Internal gear for a flat robot drive; the motor's stator surrounds it. z 0 is the drive's mounting face, minus toward the motor.

- Housing: bore 103.4 from z −8 to −11.5; dowel 2.5 at radius 49.6, 30°.
- Six M5 screws on 94, first at 0°, end at z −13.
- Output bearing's outer ring, 76 outside, stands 0.03 proud of z −8 and must be clamped.
- Turning inside: magnet ring 70, z −8.5 to −11; nut 67, to −11.5; disc 69.6, z −27 to −32.
- Three planets: module 0.7, 43 teeth, shift −0.35, on 37.8, z −12.5 to −26.5; sun 11 teeth.
- Stator: bore 74, z −18.5 to −40.5; end winding from z −15, 78 inside.
- Motor leads at 270°, 18.2 wide in all.
- Two Hall sensors, 4 x 3.15 x 1.52, at 240° and 300°, facing the magnet ring.

Peak reaction 135 N m; 120 a year.

Sun and planets fix 11 + 2 × 43 = 97 teeth. Each planet pushes with 135 / (3 × 0.034) = 1.3 kN on 14 mm of face, so the piece is steel: 42CrMo4, turned, with broached teeth. The bore opens to 70 behind the teeth, so the broach runs out freely.

One piece does three jobs. The sleeve is the gear, its outside is the stator's seat, and the flange clamps the bearing. Under the stator 2.4 mm remain outside the tooth roots, and 2 mm behind them. A 76 collar stops the stator.

The 5 mm flange is 103.48 across, a 0.08 press fit. It bears on the bearing through a narrow land, and the M5 screws pull it home, since their threads are in it.

A recess of 71 clears the magnet ring by 0.5. The Hall sensors stand in 4.2 deep seats at its edge, joined by a pocket for their leads. A notch 22.8 wide passes the motor leads. Four bays between the screws lighten the rim.

The part in build123d (millimetres):

```python
"""Large ring gear. It carries the stator. The dowel enters its flange before the press begins, and the mounting screws draw the flange down on the shimmed output bearing."""

import math
from build123d import *

BACKLASH = 0.06  # taken off each tooth, in modules
MESH_EFFICIENCY = 0.96  # of one planetary stage
PILOT_H = 2  # height of the housing's spigot, and depth of the output's recess in its link
FLANGE_T = 5
ENCODER_T, ENCODER_WALL = 2.5, 1.5  # the two-pole magnet ring on the bearing nut
HALL, HALL_SPREAD, HALL_SEAT = (4, 3.15, 1.52), 60, (5.2, 4.2)  # the two TO-92S sensors that read it, the angle between them, and their seats' diameter and depth
HALL_POCKET = (6, 1.8, 45)  # width, depth and sweep of the pocket for their leads
COIL_GAP = 2
HUB_GAP = 1
CHANNEL_ANGLE = 270
LINER_SUNK = 0.3
RING_DOWEL, RING_DOWEL_ANGLE = 2.5, 30
FIRST_FACE, FIRST_PIN_L = 4, 8  # the first stage of the small drive
SHIELD_LIP = 0.6
HOLDER = (13, 2.5)
BOARD_T = 1.6
SCALLOP_D = 10
FLANGE_BAYS = (90, 150, 210, 330)  # where the flange's rim is cut away for lightness, between its screws
CLIP_POSTS = [(-15.5, 8), (15.5, 8)]  # in the large cover
PRESS = 0.08  # the ring gear's flange in its housing, which is warmed for it
SLIP = 0.04
LEAD_IN = 0.4
PITCH = {2: 0.4, 2.5: 0.45, 3: 0.5, 4: 0.7, 5: 0.8, 6: 1, 8: 1.25, 12: 1.5}  # ISO metric coarse, and the glands' fine thread
CORE = {2: 1.6, 2.5: 2.05, 3: 2.5, 4: 3.3, 5: 4.2, 6: 5, 8: 6.8, 12: 10.5}


class Connector:
    """A keyed socket and its plug. pins: x and hole of each pole that goes through the board."""

    def __init__(self, width, depth, nose, grip, pins=(), name=None, amps=None):
        self.width, self.depth, self.nose, self.grip, self.pins, self.name, self.amps = width, depth, nose, grip, pins, name, amps
        self.wall, self.corner = (1, 2.5) if depth > 6 else (0.6, 1)


WIDE_BUS = Connector(22, 9, 5, 9, [(-6.8, 2.8), (6.8, 2.8), (-1.1, 0.9), (1.1, 0.9)], "Wide", 60)
WIDE_PHASES = Connector(22, 8, 3.5, 2.4, [(x, 2.8) for x in (-7, 0, 7)], amps=60)


class DriveSize:
    """The sizes of one family of drives, and the levels that follow from them."""

    stages, sun, planet, shift = 1, 12, 36, 0.35  # the profile shift is plus on the sun, minus on planets and ring
    sunk, cage, relief, planet_holes, hollow, gap_pad, clip_posts = 0, 5, 1.3, 0, 0, None, ()
    lead, strands = 1.4, 1  # a phase's PTFE leads, 0.75 mm2

    def __init__(self, **sizes):
        vars(self).update(sizes)
        self.ring = self.sun + 2 * self.planet
        self.step = 1 + self.ring / self.sun  # the ratio of one stage
        self.rated, self.peak = (math.floor(torque * (self.step * MESH_EFFICIENCY) ** self.stages) for torque in self.motor)
        self.out_z = self.plate + 1 + PILOT_H  # the output's face
        self.wall_z = -self.sunk - self.bearing[2]
        self.spigot_z = max(PILOT_H, 1.4 - self.sunk)
        self.dowel_l = FLANGE_T - 1 - self.wall_z
        self.thread = self.bearing[0] - 1
        self.nut_z = self.wall_z - self.nut[1]
        self.carrier_z = self.nut_z - 0.5
        self.plate_z = self.carrier_z - self.face - 1
        self.cage_z = self.plate_z - self.cage
        self.first_z = self.cage_z - 0.3 - FIRST_PIN_L  # the first stage's planets stand on this level
        self.shield_z = self.first_z - 0.2
        self.sun_z, self.teeth_z, self.rear_z, self.post_z = [
            (self.carrier_z - 0.3, self.plate_z + 0.3, self.cage_z, self.cage_z),
            (self.first_z + FIRST_FACE, self.shield_z, self.shield_z - SHIELD_LIP - self.rear[2], self.cage_z + self.post),
        ][self.stages - 1]  # where the sun's and the ring's teeth end, the rear bearing stands, and the carrier screws bear
        self.stack_z = self.wall_z - FLANGE_T - COIL_GAP - self.coil
        self.hub_z = self.stack_z - self.stack - self.coil - HUB_GAP
        self.rotor_z = self.hub_z - self.hub
        self.holder_z = self.rotor_z + HOLDER[1]
        self.board_z = self.rotor_z - 3.3 - BOARD_T  # also the housing's end
        self.floor_z = self.floor - self.length
        self.planet_circle = self.module * (self.sun + self.planet)
        self.sun_d, self.planet_d = self.module * (self.sun + 2 + 2 * self.shift), self.module * (self.planet + 2 - 2 * self.shift)
        self.ring_bore = round(self.module * (self.ring + 3), 1)
        self.flange_d = self.bore - 0.6
        self.can_d = self.bore - 1
        self.board_d = self.bore - 1
        self.room_d = self.bore - 4  # inside the cover
        self.cover_circle = (self.d + self.bore) / 2
        self.socket_y = self.bore / 2 - 13
        self.recess_d = self.nut[0] + 2 * ENCODER_WALL + 1
        self.lanes = [x + (k - (self.strands - 1) / 2) * (self.lead + 0.2) for x, _ in self.phases.pins for k in range(self.strands)]  # x of each phase lead
        self.lane_r = self.bore / 2 + LINER_SUNK + self.lead / 2 + 0.2
        self.notch = self.lanes[-1] + self.lead / 2 + 2.3, self.stator[0] / 2 + 1.5  # half the width of the flange's notch for the leads, and where it begins


LARGE = DriveSize(name="Large", d=112, bore=104, length=62, module=0.7, face=14, plate=8, pilot=81, mount=5, mount_l=16, mount_circle=94, out=6, out_circle=46, out_d=64, hollow=24, sun=11, planet=43,
                  bearing=(60, 76, 8), nut=(67, 3.5, 0.75), nose=(6, 13, 5), rear=(15, 21, 4), needle=(8, 12, 10), pin_l=45, post=4, post_l=30, post_circle=50, post_d=12, face_bay=(47, 30, 10),
                  stator=(74, 94), stack=22, coil=3.5, iron=2, hub=3, planet_holes=4.5, floor=1.5, cover_l=12, gap_pad=(3, -19, 52, 12), clip_posts=CLIP_POSTS,
                  bus=WIDE_BUS, phases=WIDE_PHASES, phase_y=-40.5, sensor_at=(-33, -24), motor=(5.4, 16), speed=860, lead=2, strands=2)  # two leads of 1.5 mm2 a phase


def polar(radius, angle):
    return radius * math.cos(math.radians(angle)), radius * math.sin(math.radians(angle))


def ring_of(diameter, count, start=0):
    """The points of a bolt circle."""
    return [polar(diameter / 2, start + 360 * k / count) for k in range(count)]


def rounded(*corners):
    """A polygon through (u, v) or (u, v, radius)."""
    with BuildSketch(mode=Mode.PRIVATE) as sketch:
        with BuildLine():
            Polyline(*[c[:2] for c in corners], close=True)
        make_face()
        for u, v, radius in (c for c in corners if len(c) > 2 and c[2]):
            fillet(sketch.vertices().sort_by_distance((u, v, 0))[0], radius)
    face = sketch.face()
    return face if face.normal_at().Z > 0 else -face


def both_sides(*corners):
    """A polygon that is symmetric about the sketch's upright, from its right half."""
    return rounded(*corners, *[(-c[0], *c[1:]) for c in reversed(corners)])


def arc_slot(radius, middle, sweep, width):
    """A slot with round ends along an arc about the sketch's origin."""
    with BuildSketch(mode=Mode.PRIVATE) as slot:
        SlotArc(Edge.make_circle(radius, start_angle=0, end_angle=sweep).rotate(Axis.Z, middle - sweep / 2), width)
    return slot.face()


def along_z(z):
    return Plane.XY.offset(z)


def turned(*corners):
    """The half section of a round piece through (diameter, z) or (diameter, z, chamfer), standing in the xz plane."""
    with BuildSketch(Plane.XZ, mode=Mode.PRIVATE) as sketch:
        with BuildLine():
            Polyline(*[(c[0] / 2, c[1]) for c in corners], close=True)
        make_face()
        for d, z, size in (c for c in corners if len(c) > 2):
            chamfer(sketch.vertices().sort_by_distance((d / 2, z, 0))[0], size)
    return sketch.sketch.face()


def flank(module, teeth, shift, radius, thinner):
    """Half the angle that an involute tooth takes at a radius."""
    pressure, pitch = math.radians(20), module * teeth / 2
    at = math.acos(min(pitch * math.cos(pressure) / radius, 1))
    return math.degrees(module * (math.pi / 2 + 2 * shift * math.tan(pressure) - thinner) / 2 / pitch + math.tan(pressure) - pressure - math.tan(at) + at)


def gear(module, teeth, shift, thinner=BACKLASH, tip=1, root=1.25, start=0):
    """The outline of a spur gear, with a tooth at the angle start; tip and root in modules from the shifted pitch circle."""
    low, high = module * (teeth / 2 + shift - root), module * (teeth / 2 + shift + tip)
    rise = [(r, flank(module, teeth, shift, r, thinner)) for r in (low, 0.55 * low + 0.45 * high, high)]
    with BuildSketch(mode=Mode.PRIVATE) as sketch:
        with BuildLine():
            for angle in (start + 360 * k / teeth for k in range(teeth)):
                up, down = [polar(r, angle - half) for r, half in rise], [polar(r, angle + half) for r, half in rise[::-1]]
                ThreePointArc(*up)
                Line(up[-1], down[0])
                ThreePointArc(*down)
                Line(down[-1], polar(low, angle + 360 / teeth - rise[0][1]))
        make_face()
    return sketch.face()


DOWN = (Align.CENTER, Align.CENTER, Align.MAX)
OVER = Rot(0, 180, 0)


def spots(points, z=0, under=False):
    """Places on the level z, looking up or down."""
    return [Pos(x, y, z) * (OVER if under else Rot()) for x, y in points]


def drill(places, diameter, depth):
    with Locations(*places):
        Cylinder(diameter / 2, depth, align=DOWN, mode=Mode.SUBTRACT)


def tap(places, size, depth, through=0):
    """Tapped holes: blind ones are drilled three pitches deeper, others through the thickness given."""
    drill(places, size, depth)
    if through != depth:
        drill(places, CORE[size], through or round(depth + 3 * PITCH[size], 1))


def slab(outline, plane, start, end, mode=Mode.ADD):
    """Extrudes an outline between two levels of along_z."""
    extrude(plane(start) * outline, amount=abs(end - start), dir=(plane(end).origin - plane(start).origin).normalized(), mode=mode)


def mount_points(s):
    return ring_of(s.mount_circle, 6)


def ring_dowel_point(s):
    return polar(s.bore / 2 - 2.4, RING_DOWEL_ANGLE)


def flange_bays(s):
    sweep = 60 - math.degrees(2 * (s.mount + SCALLOP_D + 3) / s.mount_circle)
    return [arc_slot((s.stator[1] + SCALLOP_D) / 2, angle, sweep, SCALLOP_D) for angle in FLANGE_BAYS]


def hall_seats(s):
    return [Rot(0, 0, CHANNEL_ANGLE + side * HALL_SPREAD / 2) * Pos((s.recess_d + HALL[2]) / 2, 0, s.wall_z) for side in (-1, 1)]


def hall_pocket(s):
    return arc_slot(s.recess_d / 2 + 1.6, CHANNEL_ANGLE, HALL_POCKET[2], HALL_POCKET[0])


def lead_notch(s):
    half, start = s.notch
    return both_sides((half, -s.bore / 2 - 4), (half, -start, 2.5))


def ring_gear_section(s):
    land, ledge, top, end = s.bearing[1] - 2.4, s.wall_z - ENCODER_T - 0.9, s.carrier_z - 0.5, s.stack_z - s.stack
    tips, seat_d, throat = s.module * (s.ring - 2.4), s.stator[0] - SLIP, max(s.nut[0] + 1, s.ring_bore)
    return turned((land, s.wall_z), (s.flange_d + PRESS, s.wall_z, LEAD_IN), (s.flange_d + PRESS, s.wall_z - FLANGE_T), (s.stator[0] + 2, s.wall_z - FLANGE_T),
                  (s.stator[0] + 2, s.stack_z), (seat_d, s.stack_z), (seat_d, end, 0.3), (s.ring_bore, end, 0.3), (s.ring_bore, s.teeth_z), (tips, s.teeth_z), (tips, top),
                  (throat, top), (throat, ledge), (s.recess_d, ledge), (s.recess_d, s.wall_z - 0.4), (land, s.wall_z - 0.4))


def ring_teeth(s):
    """The broach's outline."""
    return gear(s.module, s.ring, -s.shift, -BACKLASH, tip=1.25, root=0.7, start=(1 - s.planet % 2) * 180 / s.ring)


s = LARGE

with BuildPart() as ring:
    revolve(ring_gear_section(s), Axis.Z)
    extrude(ring_teeth(s), amount=s.length, both=True, mode=Mode.SUBTRACT)
    tap(spots(mount_points(s), s.wall_z), s.mount, FLANGE_T, FLANGE_T)
    drill(spots([ring_dowel_point(s)], s.wall_z), RING_DOWEL + 0.1, FLANGE_T)
    for outline in (lead_notch(s), *flange_bays(s)):
        slab(outline, along_z, s.wall_z, s.wall_z - FLANGE_T, Mode.SUBTRACT)
    slab(hall_pocket(s), along_z, s.wall_z, s.wall_z - HALL_POCKET[1], Mode.SUBTRACT)
    drill(hall_seats(s), *HALL_SEAT)

result = ring.part
```
